This slide carries a gripping jaw in the first of three slots in a lathe chuck; the slot is marked with one dot. Sizes in mm from the joint with the gripping jaw: x outward, z forward.

The slot is 22.4 wide. Its two ribs are 12 apart and 9.97 high, centred at z −14. Behind, a spiral of 10 pitch moves the slide. Its groove is 5 wide, from z −25.3 to −29.8, with flank radii from 50 to 79. With x = 0 at radius 79, groove centres fall at x = −26, −16 and −6. The slide's middle travels from radius 45.3 to 86, and two grooves must always engage.

The gripping jaw has a 12 groove along x, 4 deep, and a 12.7 cross slot at x = 0, 8 deep. M8 screws at x = ±28 reach z −6. It passes on 19.3 kN along x, at z 22. Chips and coolant are present. Build 3,000 yearly.

The spiral's curvature changes from turn to turn, so a tooth cannot match it everywhere. Each tooth has a round outer flank of 45 mm radius, tighter than any turn, and a hollow inner flank of 80 mm, flatter than any. It therefore bears near its middle and not on its corners. Eight teeth, 4.7 mm thick, start at x = −36 and keep at least two engaged over the travel.

Side grooves 10 mm high leave an 11.97 mm neck between the ribs, with 0.03 mm of play. Their corners are relieved 0.5 mm deep so that a grinding wheel can finish the guide faces.

A cross tenon 7.5 mm high takes the grip force. It bears only above the gripping jaw's groove, on 3 × 12 mm, at about 540 MPa. That calls for case-hardened 20MnCr5, forged and then milled. The M8 threads end at z −8, above the neck. One dot on the last tooth matches the slot.

The part in CadQuery (millimetres):

```python
"""Master jaw 1."""

import cadquery as cq
from math import pi, radians, sqrt, tan

GUIDE_PLAY = 0.03
BREAK = 0.5  # chamfer at fits and handled edges
MARK_DEPTH, MARK_PITCH = 0.8, 4  # one, two or three dots pair each master jaw with its slot
PITCH = 10
SPIRAL_R = 48
RIB_GAP = 12
RIB_Z = 58
RIB_H = 10
JAW_TAP = (8, 6.8, 11.5, 14)
GRIP_SHUT = 3.6
GRIP = 71
JAW_L, JAW_W, JAW_Z, BEVEL = 87, 22, 77, radians(30)
JAW_R = GRIP / 2 + JAW_L / 2
NOSE_W = GRIP_SHUT / tan(BEVEL)  # the gripping jaws' bevels meet when the chuck is shut; this nose stands 2 behind theirs
MASTER_NOSE, MASTER_TAIL, FOOT_Z = -41.5, 37.5, 52.2 - JAW_Z
TOOTH_H, TOOTH_T, TOOTH_HOLLOW_R, TOOTH_ROUND_R = 4.5, 4.7, 80, 45  # flanks clear the outer and inner turn
RELIEF_W, RELIEF_DEPTH = 1.5, 0.5  # in the corners of the guide grooves
CONTACT_Y = PITCH / (2 * pi)  # where the spiral stands square to the jaw's travel
TONGUE_W = 12
TONGUE_H = 3.5
TENON_W = 12.7
TENON_H = 7.5
JOINT_PLAY = 0.02
JAW_H = 44
JAW_SCREWS = ((-28, 34), (28, 10))


def jaw_teeth(number):
    """Where the teeth of master jaw 1, 2 or 3 stand: each jaw is a third of the pitch behind the one before."""
    first = SPIRAL_R - PITCH / 2 - JAW_R + (number - 1) * PITCH / 3
    return [x for n in range(8) if (x := first + n * PITCH) < MASTER_TAIL - TOOTH_T / 2]


def jaw_end(x):
    """Four corners of a jaw's bevelled end, anticlockwise."""
    side = 1 if x > 0 else -1
    half_tip, half = NOSE_W / 2, JAW_W / 2
    back = x - side * (half - half_tip) * tan(BEVEL)
    return [(back, -half), (x, -half_tip), (x, half_tip), (back, half)][::side]


def tapped(thread, core, thread_depth, depth):
    """A blind tapped hole along -z, with the drill's point."""
    return (
        cq.Workplane("XZ")
        .polyline([
            (0, 0),
            (thread / 2, 0),
            (thread / 2, -thread_depth),
            (core / 2, -thread_depth),
            (core / 2, -depth),
            (0, -depth - core / 2 * tan(radians(20))),
        ])
        .close()
        .revolve(360, (0, 0, 0), (0, 1, 0))
    )


def crescent():
    """A tooth at x = 0, hanging from the foot and wider than the jaw."""
    hollow_x = -TOOTH_T / 2 - TOOTH_HOLLOW_R + sqrt(TOOTH_HOLLOW_R**2 - JAW_W**2)
    round_x = TOOTH_T / 2 - TOOTH_ROUND_R + sqrt(TOOTH_ROUND_R**2 - JAW_W**2)
    low, high = CONTACT_Y - JAW_W, CONTACT_Y + JAW_W
    return (
        cq.Workplane("XY", origin=(0, 0, FOOT_Z))
        .moveTo(hollow_x, low)
        .threePointArc((-TOOTH_T / 2, CONTACT_Y), (hollow_x, high))
        .lineTo(round_x, high)
        .threePointArc((TOOTH_T / 2, CONTACT_Y), (round_x, low))
        .close()
        .extrude(-TOOTH_H)
    )


number = 1

screw_hole, tooth = tapped(*JAW_TAP), crescent()
outline = [(MASTER_TAIL, -JAW_W / 2), (MASTER_TAIL, JAW_W / 2), *jaw_end(MASTER_NOSE)]

# guide grooves and tongue
groove_plane = cq.Workplane("YZ", origin=(0, 0, RIB_Z + RIB_H / 2 - JAW_Z))
groove_pitch = RIB_GAP - GUIDE_PLAY + JAW_W
grooves = groove_plane.rarray(groove_pitch, 1, 2, 1).rect(JAW_W, RIB_H).extrude(JAW_L / 2, both=True)
reliefs = (
    groove_plane.rarray(groove_pitch, RIB_H - RELIEF_W, 2, 2)
    .rect(JAW_W + 2 * RELIEF_DEPTH, RELIEF_W)
    .extrude(JAW_L / 2, both=True)
)
jaw = (
    cq.Workplane("XY", origin=(0, 0, FOOT_Z))
    .box(JAW_L, JAW_W, -FOOT_Z, centered=(True, True, False))
    .cut(grooves)
    .cut(reliefs)
    .union(cq.Workplane("XY").box(JAW_L, TONGUE_W - JOINT_PLAY, 2 * TONGUE_H))
    .union(
        cq.Workplane("XY").box(
            TENON_W - JOINT_PLAY, TONGUE_W - JOINT_PLAY, TENON_H, centered=(True, True, False)
        )
    )
    .faces(">Z")
    .edges()
    .chamfer(BREAK)
)

for x in jaw_teeth(number):  # crescent teeth
    jaw = jaw.union(tooth.translate((x, 0, 0)))

jaw = jaw.intersect(cq.Workplane("XY").polyline(outline).close().extrude(JAW_H, both=True))

for x, _ in JAW_SCREWS:
    jaw = jaw.cut(screw_hole.translate((x, 0, TONGUE_H)))

for n in range(number):  # on the last tooth
    mark = cq.Solid.makeCone(
        0,
        2 * MARK_DEPTH,
        2 * MARK_DEPTH,
        pnt=cq.Vector(jaw_teeth(number)[-1], (n - 1) * MARK_PITCH, FOOT_Z - TOOTH_H + MARK_DEPTH),
        dir=cq.Vector(0, 0, -1),
    )
    jaw = jaw.cut(cq.Workplane(obj=mark))

result = jaw
```
